- Job: the fixed body of a small electric slide. It carries two hardened guide rails and bolts to a machine bed.
- Datum: x from the front end, y from the centre plane, z up from the bed.
- Bed: M3 screws from below at x 19.25 and 94.25, y ±8, entering up to 4.5; 3 mm pins at x 31.75 and 81.75, y 0, standing 2.5 high.
- Rails: bars 5 high, 3 thick, 113 long, front edges bevelled 0.9. Faces at y ±11.2, mid-height z 9.5.
- End blocks at x 0 and 113.5: M3 screws at y ±12.5, z 3.3, entering 5.5; 2.5 mm dowels at y ±6, z 2.6, entering 3.
- Side covers: flush at y ±17.5, lower edge z 13.1; each has a 1 mm hook at y ±13.9 reaching down to z 13.9.
- Slider: underside z 5.5; its ends reach y ±10.9.
- Load: 462 N on one rail, vertically and sideways, over 36 mm of length.
- Dry, indoors. 4,000 a year.

The section is the same from end to end, so I extrude it in 6063-T6 and machine only the underside, ends, seats and holes.

Each rail lies in a side wall, in a milled seat. Two shallow grooves beside the seat show where rollers swage the aluminium over the rail's bevels. This holds the rail along its whole length without screws, for which a 5 x 3 bar has little room.

Behind the seat 3.3 mm of wall remains, but above it, under the cover's groove, only 1.7. An upward load at the lip's edge bends that by 462 x 2.7 / (36 x 1.7² / 6) = 72 MPa, under half of yield.

The floor is 5 mm thick. That gives the bed screws their thread and leaves 0.5 mm under the slider. One bed pin gets a round hole and the other a 4 mm slot, so an error in pin spacing doesn't bind.

The dowel holes are reamed to 2.48 for a press fit. A groove 1.4 mm wide in each wall's top takes the cover's hook with 0.2 mm of play a side.

The model, in build123d:

```python
"""Base."""

import math
from build123d import *

WIDTH = 35
BASE_L = 113.5
PITCH = {2: 0.4, 2.5: 0.45, 3: 0.5}  # ISO metric coarse threads
LEAD_IN = 0.4  # chamfer of bores and spigots


def both_sides(*spots):
    """Spots (y, z) and their mirror images across y = 0."""
    return [(side * y, z) for y, z in spots for side in (1, -1)]


BALL_Y, BALL_Z = 10.8, 9.5  # loaded row
RAIL_W = 5
RAIL_T = 3
RAIL_BEVEL = 0.9
RAIL_GAP = 0.4  # from a rail's face to the balls' middle
RAIL_PROUD = 0.3  # a rail stands this far out of its dovetail
SEAT_PLAY, SWAGE_AT = 0.05, 3.2  # a rail slides into its milled seat; two rollers, this far from its middle, then swage the lips over its bevels
BASE_FLOOR, BASE_LEDGE, BASE_TOP, BASE_WALL_Y = 5, 13, 15, 15.8
HOOK_Y, HOOK_W, HOOK_DROP, HOOK_PLAY = 13.9, 1, 1.1, 0.2  # the side cover hooks into the base's wall
MOUNT_HOLES = [(BASE_L / 2 + x, y) for x in (-37.5, 37.5) for y in (-8, 8)]  # M3 on 75 x 16; screws enter 4.5 at most
MOUNT_PIN_X, MOUNT_SLOT_X = BASE_L / 2 - 25, BASE_L / 2 + 25  # 3 H7 hole and slot, 50 apart
MOUNT_PIN_D, MOUNT_PIN_DEPTH, MOUNT_SLOT_L = 3, 3, 4
BASE_SCREWS, BASE_THREAD = both_sides((12.5, 3.3)), 7  # M3 in both ends
DOWELS = both_sides((6, 2.6))
DOWEL_TIGHT = 2.48
DOWEL_DEPTH = 3.5
DOWN = (Align.CENTER, Align.CENTER, Align.MAX)


def mirrored(half):
    """The corners of a section that is symmetric about y = 0, from those of its +y half."""
    return half + [(-y, z) for y, z in reversed(half)]


def facing(way, x, spots):
    """Places at (x, y, z) for each spot (y, z), with their own z along +x or -x."""
    return [Location((x, y, z), (0, 90 * way, 0)) for y, z in spots]


def bore(d, depth, lead_in=LEAD_IN):
    """A bore below z = 0, with its lead-in."""
    with BuildPart() as hole:
        Cylinder(d / 2, depth, align=DOWN)
        if lead_in:
            Cone(d / 2, d / 2 + lead_in, lead_in, align=DOWN)
    return hole.part


def tap_drill(d, depth):
    """Diameter and depth of the drilled hole under a thread."""
    return d - PITCH[d], depth + 2 * PITCH[d]


def tapped(d, depth):
    """A blind tapped hole below z = 0."""
    core, drilled = tap_drill(d, depth)
    with BuildPart() as hole:
        Cylinder(d / 2, depth, align=DOWN)
        Cylinder(core / 2, drilled, align=DOWN)
    return hole.part


def ream_drill(d, depth):
    """Diameter and depth of the drilled hole under a reamed one."""
    return round(d - 0.1, 1), depth + 0.6


def reamed(d, depth, lead_in=LEAD_IN):
    """A blind reamed hole below z = 0."""
    core, drilled = ream_drill(d, depth)
    with BuildPart() as hole:
        add(bore(d, depth, lead_in))
        Cylinder(core / 2, drilled, align=DOWN)
    return hole.part


def dovetail(face_y, way, stock, swaged):
    """Corners of the seat for a rail whose face lies at face_y and whose back lies toward way, from below.
    It is milled open, out of its stock; swaging then moves the metal of two grooves into the lips."""
    half, lip = RAIL_W / 2, RAIL_BEVEL - RAIL_PROUD
    groove = lip / math.sqrt(2)
    if swaged:
        lower = [(RAIL_PROUD, SWAGE_AT + groove), (RAIL_PROUD + groove, SWAGE_AT), (RAIL_PROUD, SWAGE_AT - groove), (RAIL_PROUD, half - lip), (RAIL_BEVEL, half), (RAIL_T, half)]
    else:
        lower = [(d, half + SEAT_PLAY / 2 - stock) for d in (RAIL_PROUD, RAIL_T - stock)]
    return [(face_y + way * d, BALL_Z - h) for d, h in lower] + [(face_y + way * d, BALL_Z + h) for d, h in reversed(lower)]


def base_section(stock=0, swaged=False):
    """Stock stands on the underside and in the rails' seats."""
    inner = BALL_Y + RAIL_GAP + RAIL_PROUD
    near, far, low = HOOK_Y - HOOK_W / 2 - HOOK_PLAY, HOOK_Y + HOOK_W / 2 + HOOK_PLAY, BASE_TOP - HOOK_DROP - HOOK_PLAY
    half = [(WIDTH / 2, -stock), (WIDTH / 2, BASE_LEDGE), (BASE_WALL_Y, BASE_LEDGE), (BASE_WALL_Y, BASE_TOP),
            (far, BASE_TOP), (far, low), (near, low), (near, BASE_TOP), (inner, BASE_TOP),
            *reversed(dovetail(BALL_Y + RAIL_GAP, 1, stock, swaged)), (inner, BASE_FLOOR)]
    with BuildSketch() as section:
        Polygon(*mirrored(half), align=None)
        fillet([v for v in section.vertices() if abs(v.Y - BASE_FLOOR) < 0.01], 0.8)
        fillet(section.vertices().group_by(Axis.Y)[-1], 0.4)
        chamfer(section.vertices().group_by(Axis.Y)[0], 0.4 + stock)
    return section.sketch


swaged = True

with BuildPart() as base:
    with BuildSketch(Plane.YZ):
        add(base_section(swaged=swaged))
    extrude(amount=BASE_L)
    for way, x in ((-1, 0), (1, BASE_L)):
        with Locations(*facing(way, x, BASE_SCREWS)):
            add(tapped(3, BASE_THREAD), mode=Mode.SUBTRACT)
        with Locations(*facing(way, x, DOWELS)):
            add(reamed(DOWEL_TIGHT, DOWEL_DEPTH, 0.3), mode=Mode.SUBTRACT)
    with Locations(*[(x, y, BASE_FLOOR) for x, y in MOUNT_HOLES]):
        Hole(1.5, BASE_FLOOR)
    with Locations(Location((MOUNT_PIN_X, 0, 0), (180, 0, 0))):
        add(reamed(MOUNT_PIN_D, MOUNT_PIN_DEPTH), mode=Mode.SUBTRACT)
    with BuildSketch():
        with Locations((MOUNT_SLOT_X, 0)):
            SlotOverall(MOUNT_SLOT_L, MOUNT_PIN_D)
    extrude(amount=MOUNT_PIN_DEPTH, mode=Mode.SUBTRACT)

result = base.part
```
